Four of these stand at the corners of the frame under a sideboard. Take the leg's outer top corner as datum, in mm.

- The cabinet floor rests on the top. A nailed-on glide, 16 in diameter, sits under the foot, 148 below.
- Two rails meet the leg at right angles, their top edges flush with its top and their shoulders 42 from the datum. Each is 22 thick and 35 high, with its outer face 3 inside the leg's.
- Each rail ends in a tenon 18 long, 7.9 thick and 27.9 high, flush at the top and centred 14 inside the leg's outer face.
- Load: 700 N straight down.
- The two outer faces show and should stand plumb.
- 1200 a year.

Two tenons enter one leg from adjoining faces, and the room for them sets the top at 42 mm square. The mortises are 8 mm wide with round ends, as the router's cutter leaves them. They keep 10 mm of wood to the outer faces and 6 mm between each other. They are open at the top, so the rails drop in.

The leg is acacia, cut from planed squares with the grain upright. Only the two inner faces taper, so the outer ones stay plumb. The taper begins 35 mm down, level with the rails' lower edges and 7 mm below the mortises, so the joint keeps its full section.

The foot is 28 mm square and leaves 6 mm round the glide. The 700 N on the glide's 201 mm² is 3.5 MPa along the grain, which acacia bears easily.

The part in CadQuery (millimetres):

```python
"""Corner leg. The outer corner is at the origin; the two inner faces taper."""

import cadquery as cq

HEIGHT = 800
BOARD = 22
DOOR_H = 598
GAP = 3
OPEN_H = DOOR_H + 2 * GAP
CEILING = HEIGHT - BOARD
FLOOR = CEILING - OPEN_H
LEG = 42
FOOT = 28
GLIDE = 4
BASE_Z = FLOOR - BOARD
LEG_H = BASE_Z - GLIDE
APRON_H, APRON_T, REVEAL = 35, 22, 3
APRON_IN = REVEAL + APRON_T / 2
TENON_L = 18
TENON_T = 8
TENON_H = 28
CORNER_SIDE = [(0, 0), (0, -LEG_H), (FOOT, -LEG_H), (LEG, -APRON_H), (LEG, 0)]

leg = (
    cq.Workplane("XZ")
    .polyline(CORNER_SIDE)
    .close()
    .extrude(-LEG)
    .intersect(cq.Workplane("YZ").polyline(CORNER_SIDE).close().extrude(LEG))
)

mortises = (
    cq.Workplane("XY")
    .moveTo(LEG, APRON_IN)
    .slot2D(2 * TENON_L + TENON_T, TENON_T)
    .moveTo(APRON_IN, LEG)
    .slot2D(2 * TENON_L + TENON_T, TENON_T, 90)
    .extrude(-TENON_H)
)

result = leg.cut(mortises)
```
